Along the front of a vacuum sweeper's roller hood hangs a steel flap, 420 mm wide, whose lower edge is 22 mm above the floor. The space below it must be closed so that 20 l/s of air enters fast enough to carry grit, at 12 m/s or more, yet fine litter still gets in. Four M4 studs stand on the flap, 32 mm above the floor, at 67 and 201 mm either side of the middle, and a clamp bar covers heights of 22 to 42 mm. The flap, whose hinge ears begin at 45 mm, sinks by about 3 mm as the roller wears, so this part must be resettable and replaceable without taking the bar off. It may brush over joints in the floor. We need 50 a year.

What touches floor joints should bend, so this is a strip of 2 mm EPDM, cut from sheet, 420 mm long and 38.5 mm high.

Its lower edge stands 1.5 mm off the floor. Ten notches, 12 mm wide and 5 mm high, let fine litter through. Gap and notches together open about 630 + 600 = 1,230 mm², so 20 l/s enters at 16 m/s. Without the notches the gap would have to be twice as high to pass the same air at that speed.

Four slots, 4.5 mm wide, fit over the studs and are open at the top. With the clamp slack, the strip can rise 5 mm before it meets the hinge ears, more than the 3 mm that the flap sinks, or be pulled out downward and replaced. The notches have 2 mm corner radii, so that the rubber doesn't start to tear there.

CAD program (build123d, mm):

```python
"""Front lip."""

from build123d import *

LIP_H, LIP_T, LIP_Z, LIP_RISE = 40, 2, 32, 9
CLAMP = (420, 20, 2)
CLAMP_STUDS = (-201, -67, 67, 201)
LIP_NOTCH, LIP_NOTCHES, FRONT_GAP = (12, 5), 10, 1.5
CLEAR = {3: 3.4, 4: 4.5, 5: 5.5, 6: 6.6, 8: 9}
CUT = Mode.SUBTRACT


def open_slots(width, low, row):
    """Slots that are open at the top, with their round ends about the height low."""
    with BuildSketch() as slots:
        with Locations(*[(x, low + LIP_H / 2) for x in row]):
            SlotCenterToCenter(LIP_H, width, rotation=90)
    return slots.sketch


def rubber_lip(length, screws, gap=0, cuts=None):
    """Drawn from the floor."""
    with BuildPart() as part:
        with BuildSketch():
            with Locations((0, gap)):
                RectangleRounded(length, LIP_H - gap, 1, align=(Align.CENTER, Align.MIN))
            add(open_slots(CLEAR[4], LIP_Z - LIP_RISE, screws), mode=CUT)
            if cuts:
                add(cuts, mode=CUT)
        extrude(amount=LIP_T)
    return part.part


with BuildSketch() as notches:
    with Locations((0, FRONT_GAP)):
        with GridLocations(CLAMP[0] / LIP_NOTCHES, 0, LIP_NOTCHES, 1):
            RectangleRounded(LIP_NOTCH[0], 2 * LIP_NOTCH[1], 2)

result = rubber_lip(CLAMP[0], CLAMP_STUDS, FRONT_GAP, notches.sketch)
```
